The right front propeller of an 80 g toy quadcopter turns above a low guard ring. This piece covers it from above and the side, clips on by hand after the propeller, and should suggest a bird's wing.

From the rotor's axis, x forward, angles anticlockwise from above, z from the ground:

- Ring: top face at z 34.5.
- Three sockets in the ring, at 18°, 154° and 315°: 5 mm wide, open from radius 31.8 to 34.5. The outer wall is 1 mm thick and ends below at z 31.35, where a hook can catch.
- Low walls on the ring's inner rim reach radius 31.7 and z 35.9.
- Propeller: radius 28, blades about z 37.3, hub up to z 40.
- Air must pass freely.
- Height limit: z 55.
- Must take upside-down landings from 1 m.
- Number: 100,000 a year.

Hooks that spring, and ribs that give in a crash, call for PP, injection moulded. Three ribs fan out from one root at the 154° socket to a curved sill that holds the other two tabs. That reads as a wing and leaves most of the disc open to the air.

The ribs are cut from a shallow dome with its crown at z 46.7. At 2.2 mm thick there, they clear the hub by 4.5 mm; the side legs stand about 3 mm outside the blade tips.

Each tab is split. A 0.8 mm hook faces outward and a blade behind it bears on the socket's inner side, so the pair fills the socket and the foot can't shift. The hook's 0.6 mm barb springs into the gap between them on the way down. Its strain is about 1.5 × 0.8 × 0.6/3.3² = 6.6 %, which PP stands for occasional fitting. How hard a pull the cage resists is still to be tested.

CAD program (CadQuery, mm):

```python
"""Right front cage."""

import math
import cadquery as cq

DECK = 34.5  # top of the rings and the deck
DRAFT = 1
RING_IN = 30.8
RING_OUT = 36.1
SLOT_OUT = 34.5
FRONT_DOME = ((0, 46.7), (25, 45.7), (32.4, 41), (34.1, DECK))  # crown, start and end of the knee, foot
RIB_T = 2.2
RIB_EDGE = 0.9
KNUCKLE, KNUCKLE_W, KNUCKLE_H = (28.5, 32.8), 1.8, 0.6  # a low ridge on the knee of each front rib
SPINE, SPINE_H = (0.6, 1.5, 2), 0.25  # its widths, as it runs on along the rib toward the root
SHIELD, SHIELD_H = [(-28.3, -11), (-28.3, -13.4), (-26.4, -15.8), (-23.6, -15.4), (-24.4, -8.9)], 0.35  # a raised field where the front ribs meet
SILL_IN, SILL_OUT, SILL_H = 31.9, 34.3, 1.2
FRONT_TABS = (45, 206, 342)
FAN = [  # the three front ribs in plan, from the root outward: x, y, width
    [(-34, -14, 3.4), (-27, -9.8, 3.2), (-20, -3.4, 2.7), (-10, 7.2, 2.4), (0, 16.4, 2.6), (10, 24.2, 4.2), (20.5, 31.4, 4.4)],
    [(-33, -16.4, 3.4), (-26.5, -13.2, 3.4), (-20, -10.2, 2.9), (-10, -5.8, 2.5), (5, 0.2, 2.5), (22, 6.4, 4.2), (36.5, 10, 4.4)],
    [(-32, -18.4, 3.4), (-26, -16.2, 3.3), (-19, -16.2, 2.9), (-8, -17.1, 2.5), (6, -16.8, 2.5), (21, -15, 4), (35, -13.6, 4.2)],
]
FORKS, FORK_R = [((-22.4, -8.8), 33, 9), ((-22.7, -13.8), 11, 13)], 0.8  # centre, way and half the opening
FAN_SILL = (-24, 58)
TAB_SPAN, TAB_T, TAB_LEAN, BARB, BARB_PLAY, LUG_LOW = 8, 0.8, 2.5, 0.6, 0.15, 31.35
TAB_W, TAB_LOW, TAB_TAPER, BLADE_ROOT, BARB_LAND = 4.8, 28.9, 2, 0.75, 0.5  # a tab is split into a hook and a blade that backs it


def slope(angle):
    return math.tan(math.radians(angle))


def polar(radius, angle):
    return radius * math.cos(math.radians(angle)), radius * math.sin(math.radians(angle))


def turned(profile, start=0, end=360):
    """A profile of (radius, height) turned about Z between two angles."""
    solid = cq.Workplane("XZ").polyline(profile).close().revolve(end - start, (0, 0, 0), (0, 1, 0))
    return solid.rotate((0, 0, 0), (0, 0, 1), start)


def dome_shin(profile, depth):
    radius, height = profile[2]
    return radius - depth * 0.88, height - depth * 0.48


def dome(profile, depth=0):
    """The solid under the cages' outer surface, or so deep under it; the ribs thicken toward their feet."""
    (_, crown), knee, _, foot = profile
    bend = (
        cq.Workplane("XZ")
        .bezier([(0, crown - depth), (knee[0] / 2, crown - depth), (knee[0] - depth * 0.1, knee[1] - depth)])
        .tangentArcPoint(dome_shin(profile, depth), relative=False)
    )
    shank = bend.lineTo(SILL_IN, foot[1]) if depth else bend.tangentArcPoint(foot, relative=False)
    return shank.lineTo(0, foot[1]).close().revolve(360, (0, 0, 0), (0, 1, 0))


def sill(start, end):
    """The strip of a cage that lies on the ring."""
    top = DECK + SILL_H
    return (
        turned([(SILL_IN - 1, DECK), (SILL_OUT, DECK), (SILL_OUT, top), (SILL_IN - 1, top)], start, end)
        .faces(">Z")
        .edges("%CIRCLE")
        .edges(cq.selectors.RadiusNthSelector(-1))
        .fillet(0.5)
    )


TAB_FACE = [(SILL_OUT + (DECK - z) * slope(TAB_LEAN), z) for z in (DECK, LUG_LOW - BARB_PLAY)]


def tab(angle):
    """Goes down through a socket of the ring. The hook springs in, and catches under the outer wall; the blade bears on the inner wall."""
    (outer, catch), inner, back = TAB_FACE[1], SILL_OUT - TAB_T, SILL_IN + BLADE_ROOT
    hook = [(inner, DECK), *TAB_FACE, (SLOT_OUT + BARB, catch), (SLOT_OUT + BARB, catch - BARB_LAND), (outer - 0.25, TAB_LOW), (inner + 0.1, TAB_LOW)]
    blade = [(SILL_IN, DECK), (SILL_IN + 0.03, TAB_LOW + 1), (SILL_IN + 0.25, TAB_LOW), (back - 0.05, TAB_LOW), (back, DECK)]
    width = (
        cq.Workplane("XY", origin=((RING_IN - 1 + RING_OUT) / 2, 0, DECK))
        .rect(RING_OUT - RING_IN + 1, TAB_W)
        .extrude(TAB_LOW - DECK, taper=TAB_TAPER)
    )
    return [turned(leg, -TAB_SPAN, TAB_SPAN).intersect(width).rotate((0, 0, 0), (0, 0, 1), angle) for leg in (hook, blade)]


def crest_room():
    """Keeps sills and feet clear of the ring's crests."""
    top = DECK + SILL_H
    return turned([(0, DECK), (SILL_IN, DECK), (SILL_IN - 0.03, top), (SILL_IN - 1.5, top + 2), (0, top + 2)])


def rib_side(line, side, less):
    """Points along the left (1) or right (-1) edge of a rib, from its line of (x, y, width)."""
    spots = [(x, y) for x, y, _ in line]
    middle = cq.Edge.makeSpline([cq.Vector(x, y) for x, y in spots])
    # the spline's parameter is the length of the chords up to each point
    chords = [sum(math.dist(a, b) for a, b in zip(spots[:i], spots[1:])) for i in range(len(spots))]
    ways = [middle.tangentAt(chord, mode="parameter") for chord in chords]
    return [cq.Vector(x, y) + cq.Vector(-way.y, way.x) * (side * (width / 2 - less)) for (x, y, width), way in zip(line, ways)]


def rib_plan(lines, forks, level, less):
    """The outline of ribs in plan, from left to right; each two part at a rounded fork."""
    edges = [cq.Edge.makeSpline(rib_side(lines[0], 1, less))]
    for (centre, way, opening), neighbours in zip(forks, zip(lines, lines[1:])):
        rim = [cq.Vector(*centre) + cq.Vector(*polar(FORK_R + less, way + turn)) for turn in (90 + opening, 180, 270 - opening)]
        sides = []
        for line, side, start in zip(neighbours, (-1, 1), rim[::2]):
            points = rib_side(line, side, less)[3:]
            tangents = [cq.Vector(*polar(1, way - side * opening)), (points[-1] - points[-2]).normalized()]
            sides.append(cq.Edge.makeSpline([start, *points], tangents=tangents))
        tip = cq.Edge.makeLine(edges[-1].endPoint(), sides[0].endPoint())
        edges += [tip, sides[0], cq.Edge.makeThreePointArc(*rim), sides[1]]
    right = cq.Edge.makeSpline(rib_side(lines[-1], -1, less))
    tip = cq.Edge.makeLine(edges[-1].endPoint(), right.endPoint())
    root = cq.Edge.makeLine(right.startPoint(), edges[0].startPoint())
    return cq.Wire.assembleEdges([*edges, tip, right, root]).translate(cq.Vector(0, 0, level))


def ribs(profile, lines, forks=()):
    """Ribs cut from the solid dome, their outer edges rounded."""
    plans = [rib_plan(lines, forks, DECK - 1, -0.1), rib_plan(lines, forks, profile[0][1] + 1, 0.05)]
    skin = dome(profile).shells().val()

    def outer(edge):
        middle = edge.positionAt(0.5)
        return middle.z > DECK + 0.1 and skin.distance(cq.Vertex.makeVertex(*middle.toTuple())) < 0.01

    return (
        cq.Workplane(obj=cq.Solid.makeLoft(plans, True))
        .intersect(dome(profile))
        .edges("%BSPLINE")
        .filter(outer)
        .fillet(RIB_EDGE)
    )


def knuckle(line):
    (inner, outer), (start, end) = KNUCKLE, [cq.Vector(*spot[:2]) for spot in line[-2:]]
    low, high = DECK + 4, FRONT_DOME[0][1] + 1
    middle = (start + end) * 0.5
    return (
        cq.Workplane(cq.Plane(origin=(middle.x, middle.y, low), xDir=end - start, normal=(0, 0, 1)))
        .rect((end - start).Length, KNUCKLE_W)
        .extrude(high - low, taper=DRAFT)
        .intersect(turned([(inner - 0.5, low), (outer, low), (outer - 0.2, high), (inner, high)]))
        .intersect(dome(FRONT_DOME, -KNUCKLE_H))
    )


def spine(line):
    path = [[(x, y, width) for (x, y, _), width in zip(line[-3:], SPINE)]]
    radius, high = KNUCKLE[0] + 0.5, FRONT_DOME[0][1] + 1
    plans = [rib_plan(path, (), DECK + 4, -0.05), rib_plan(path, (), high, 0.03)]
    return (
        cq.Workplane(obj=cq.Solid.makeLoft(plans, True))
        .intersect(turned([(0, DECK), (radius, DECK), (radius - (high - DECK) * slope(DRAFT), high), (0, high)]))
        .intersect(dome(FRONT_DOME, -SPINE_H))
    )


def shield():
    low, high = DECK + 4, FRONT_DOME[0][1] + 1
    return (
        cq.Workplane("XY", origin=(0, 0, low))
        .polyline(SHIELD)
        .close()
        .extrude(high - low, taper=DRAFT)
        .intersect(dome(FRONT_DOME, -SHIELD_H))
    )


def make_left_front_cage():
    """Three ribs fan out from one root to a sill."""
    cage = ribs(FRONT_DOME, FAN, FORKS)
    for line in FAN:
        cage = cage.union(knuckle(line))
    for line in FAN:
        cage = cage.union(spine(line))
    cage = (
        cage.union(shield())
        .union(sill(*FAN_SILL))
        .union(sill(FRONT_TABS[1] - TAB_SPAN * 0.6, FRONT_TABS[1] + TAB_SPAN * 0.6))
        .cut(dome(FRONT_DOME, RIB_T))
        .cut(crest_room())
    )
    for angle in FRONT_TABS:
        for leg in tab(angle):
            cage = cage.union(leg)
    return cage


def make_right_front_cage():
    return make_left_front_cage().mirror("XZ")


result = make_right_front_cage()
```
